Depths are in mm below the top of the thrust washer on which the knob bears.

- The knob pulls a centrifuge rotor's lid down onto its seals and stays captive in the lid.
- Lid: 27.4 hole, with its lower face at 5.35. A bought spiral ring for a 27 shaft, 1.15 thick, runs under that face; it needs a groove 25.6 across and 1.3 wide.
- Post: internal thread M27 x 1.5, from 9.15 to 13.35.
- Below the stem lies a loose 23 mm disc spring, its top at 13.85. It must not be touched.
- With the lid shut, a 6 mm hexagon key must reach a screw on the axis. That screw's 15 mm head rises 10 mm as it is undone.
- Gloved fingers, 2 N m at most; pull up to about 580 N.
- 20 mm of height is free above the washer.
- 26,000 rpm; steam at 121 °C.
- 600 needed yearly.

The key and the rising screw head call for a hollow knob. A 21 mm bore clears the 15 mm head and still leaves about 2 mm of stem under the M27 thread. At 580 N that section carries only about 4 MPa.

The stem is 13.7 mm long. It ends 0.15 mm above the disc spring and has about 3.5 mm of full thread engaged. The crest is trimmed to 26.8 mm to leave room for the anodised layer. The ring's groove starts at 5.45 mm, 0.1 mm below the lid's lower face. The ring can drop another 0.15 mm in its groove, so the lid has 0.25 mm of play.

For grip, the head is 48 mm across: 2 N m then takes about 42 N on each side. Eight shallow flutes, 1.9 mm deep, suit gloves and wipe clean. They are open at both ends, so a cutter passes straight through. At 9.5 mm the head uses half the height allowed.

It is turned from 7075-T6 bar, milled and hard anodised.

CAD program (OpenSCAD, mm):

```openscad
// Knob.

$fn = 192;

edge = 0.3;
thread_d = 27;
boss_h = 12;
shoulder_h = 7.15;  // the lid's lower face at the knob's hole; boss_h is its top there, both from the underside of the lid's rim
washer_t = 0.5;
ring_bore = 25.6;  // the groove of DIN 471 for a 27 shaft
ring_groove_w = 1.3;
ring_play = 0.1;
knob_d = 48;
knob_h = 9.5;
knob_bore = 21;
crown_d = 41.5;
crown_angle = 15;
crown_round = 0.5;
recess_d = 40;
recess_z = 3;
recess_round = 1;
flutes = 8;
flute_r = 20;
flute_depth = 1.9;
stem_l = 13.7;  // ends above the disc spring's free height, wherever the spring lies
crest_d = 26.8;
stem_thread_l = 6;
thread_chamfer = 1;
ring_drop = washer_t + boss_h - shoulder_h + ring_play;
flute_reach = knob_d / 2 - flute_depth + flute_r;
arc_steps = 12;
eps = 0.01;

// Corners are [r, z] or [r, z, fillet radius].
knob_stem = [
    [crest_d / 2 - thread_chamfer, -stem_l],
    [crest_d / 2, thread_chamfer - stem_l],
    [crest_d / 2, stem_thread_l - stem_l],
    [thread_d / 2, stem_thread_l - stem_l + edge],
    [thread_d / 2, 0],
    [knob_d / 2 - edge, 0],
    [knob_d / 2, edge]
];
knob_crown = [
    [knob_d / 2, knob_h - (knob_d - crown_d) / 2 * tan(crown_angle), crown_round],
    [crown_d / 2, knob_h]
];
knob_recess = [
    [recess_d / 2 + edge, knob_h],
    [recess_d / 2, knob_h - edge],
    [recess_d / 2, recess_z, recess_round],
    [knob_bore / 2 + edge, recess_z],
    [knob_bore / 2, recess_z - edge]
];

function xy(p) = [p[0], p[1]];
function unit(v) = v / norm(v);

// The arc that rounds corner b between its neighbours a and c.
function fillet(a, b, c, radius) =
    let (
        u = unit(a - b),
        v = unit(c - b),
        angle = acos(u * v),
        centre = b + unit(u + v) * radius / sin(angle / 2),
        start = b + u * radius / tan(angle / 2) - centre,
        from = atan2(start[1], start[0]),
        sweep = sign(cross(b - a, c - b)) * (180 - angle)
    )
    [for (i = [0 : arc_steps])
        let (t = from + sweep * i / arc_steps)
        centre + radius * [cos(t), sin(t)]];

// A closed profile to revolve about z.
module half_section(corners) {
    n = len(corners);
    polygon([
        for (i = [0 : n - 1])
            let (b = corners[i])
            each len(b) == 3
                ? fillet(xy(corners[(i + n - 1) % n]), xy(b), xy(corners[(i + 1) % n]), b[2])
                : [b]
    ]);
}

module ring_groove() {
    translate([0, 0, -ring_drop - ring_groove_w])
        linear_extrude(ring_groove_w)
            difference() {
                circle(d = thread_d + 1);
                circle(d = ring_bore);
            }
}

module knob() {
    difference() {
        rotate_extrude()
            half_section(concat(knob_stem, knob_crown, knob_recess, [[knob_bore / 2, -stem_l]]));
        ring_groove();
        for (i = [0 : flutes - 1])
            rotate([0, 0, i * 360 / flutes])
                translate([flute_reach, 0, -eps])
                    cylinder(r = flute_r, h = knob_h + 2 * eps);
    }
}

knob();
```
